- Job: closes the cut-off front corner of a welded machine bed, where a small platform stands.
- Datum: the point on the floor plan where the front beam's outer face ends. x runs along that beam, y toward the rear.
- Neighbours: the front beam arrives along x. The end beam leaves along y, its outer face starting at x 710, y 596. Both are box beams 100 wide and 150 high, with undersides level. All joints are welded.
- A 5 mm deck plate lies on top. A levelling foot is welded underneath, 580 from the datum along the outer face.
- Load: two people on the platform, 2 kN, anywhere on the beam.
- Indoors, with slag and sparks.
- 12 a year.

The beam has to carry the neighbours' outline round the corner, so it is the same outside: hollow section 100 × 150, here with a 5 mm wall, in S235, which welds without preheating.

The line from the datum to x 710, y 596 runs at 40° and is 710 / cos 40° = 927 mm long on the outer face. The turn into the front beam is 40° and the turn into the end beam 50°. Each mitre takes half: 20° and 25°. The cut faces then match their neighbours' and the weld runs round a closed outline. The inner face comes out at 844 mm.

Strength doesn't settle the wall. With the foot ignored, 2 kN at mid-length gives 2 × 0.927 / 4 = 0.46 kN m, under 5 MPa in this section. Two saw cuts make the whole part; there are no holes, since foot and deck are welded on.

The model, in CadQuery:

```python
"""Corner beam, in its own axes: x runs along the beam, turned 40 degrees from the front beam.
y and z start from the middle of the section, so the brief's datum lies at x 0, y -50, on the outer face."""

from math import cos, radians, tan
import cadquery as cq

BEAM = (100, 150, 5)
BED_END = 4030
CUT_X, CUT_ANGLE = 3320, 40  # the platform's cut corner
CUT_L = (BED_END - CUT_X) / cos(radians(CUT_ANGLE))


def hollow(section, length):
    """A hollow section to EN 10219."""
    w, h, wall = section
    outer = cq.Workplane("YZ").rect(w, h).extrude(length).edges("|X").fillet(2 * wall)
    inner = cq.Workplane("YZ").rect(w - 2 * wall, h - 2 * wall).extrude(length).edges("|X").fillet(wall)
    return outer.cut(inner)


length = CUT_L
start = CUT_ANGLE / 2
end = 45 - CUT_ANGLE / 2

w, h, _ = BEAM
plan = [(0, -w / 2), (length, -w / 2), (length - 2 * w * tan(radians(end)), 1.5 * w), (2 * w * tan(radians(start)), 1.5 * w)]
mitres = cq.Workplane("XY").polyline(plan).close().extrude(h, both=True)

result = hollow(BEAM, length).intersect(mitres)
```
